- Takes up the slack of a short toothed belt that drives a robot's leg joint in both directions.
- Belt: 3GT, 6 mm wide, teeth inward. It shouldn't bend backward, and needs wheels of 16 teeth or more.
- Measured from the inner face of the part's 623 bearing (10 mm outside, 4 wide), outward plus: belt from -0.7 to 5.3, leg cover at 6.8, side plate at -2.84.
- A fixed post, 8 mm across, stands on the plate up to -0.8.
- The axis can be shifted. At its closest it lies 23.5 mm from a pulley whose rim is 30 mm across.
- Side load about 50 N at peak torque.
- Yearly need: 160.

A smooth roller on the belt's back would bend it the wrong way, so this one runs inside and needs teeth. Sixteen is the least. Eighteen gives 16.4 mm outside and clears the neighbouring rim by 0.3 mm at the closest setting; twenty would be 18.3 mm and touch it.

It is turned from 6061 bar, and the grooves are milled 1.2 mm deep, with rounded lips for the belt. About 2 mm of metal remains between groove and bearing. At 7 mm wide, it shows 0.5 mm on each side of the belt and needs no flanges, since it doesn't have to guide.

The bearing is pressed into a 9.99 mm seat, against a 1.2 mm lip on the plate's side. The lip's 8.6 mm hole turns round the fixed post with 0.3 mm of air.

The model, in CadQuery:

```python
"""Roller. A toothed idler inside the belt, which so bends one way only; its bearing lies on the lip at z = 0."""

import math
import cadquery as cq

LEAD_IN = 0.3
IN_SEAT = 0.01
ROLLER_BEARING = (3, 10, 4)  # 623
ROLLER_TEETH, ROLLER_D, ROLLER_W, ROLLER_LIP = 18, 16.4, 7, (8.6, 1.2)  # 3GT, which runs on 16 teeth and more; 0.5 wider than the belt on each side
GROOVE_DEPTH, GROOVE_R, GROOVE_FLANK, GROOVE_TIP = 1.2, 0.9, 10, 0.3  # 3GT: 2.5 wide at the mouth, for a tooth 1.14 high, 2.3 wide at its root and R0.85 at its tip


def polar(r, degrees, centre=(0, 0)):
    return centre[0] + r * math.cos(math.radians(degrees)), centre[1] + r * math.sin(math.radians(degrees))


def half_section(profile):
    """The sketch of a turned piece, from its (diameter, z) corners."""
    return cq.Workplane("XZ").polyline([(d / 2, z) for d, z in profile]).close()


C = LEAD_IN


def pulley_grooves(d, teeth, z, width):
    """Round-bottomed grooves with sloping flanks; the first lies toward +x."""
    flank = polar(GROOVE_R, 90 + GROOVE_FLANK)
    mouth = polar(2 * GROOVE_DEPTH, GROOVE_FLANK, flank)
    groove = (
        cq.Workplane("XY", origin=(0, 0, z))
        .moveTo(mouth[0], -mouth[1])
        .lineTo(*mouth)
        .lineTo(*flank)
        .threePointArc((-GROOVE_R, 0), (flank[0], -flank[1]))
        .close()
        .extrude(width)
        .val()
    )
    return (
        cq.Workplane("XY")
        .polarArray(d / 2 - GROOVE_DEPTH + GROOVE_R, 0, 360, teeth)
        .eachpoint(lambda loc: groove.moved(loc))
    )


ROLLER_SEAT, ROLLER_FACE = ROLLER_BEARING[1] - IN_SEAT, ROLLER_W - ROLLER_LIP[1]
ROLLER_PROFILE = [
    (ROLLER_LIP[0], -ROLLER_LIP[1]), (ROLLER_D, -ROLLER_LIP[1]), (ROLLER_D, ROLLER_FACE), (ROLLER_SEAT + 2 * C, ROLLER_FACE), (ROLLER_SEAT, ROLLER_FACE - C), (ROLLER_SEAT, 0), (ROLLER_LIP[0], 0),
]

roller = (
    half_section(ROLLER_PROFILE)
    .revolve(360, (0, 0), (0, 1))
    .cut(pulley_grooves(ROLLER_D, ROLLER_TEETH, -ROLLER_LIP[1], ROLLER_W))
)

# rounded lips of the grooves
roller = (
    roller.edges("|Z")
    .filter(lambda e: abs(math.hypot(e.Center().x, e.Center().y) - ROLLER_D / 2) < 0.001)
    .fillet(GROOVE_TIP)
)

result = roller
```
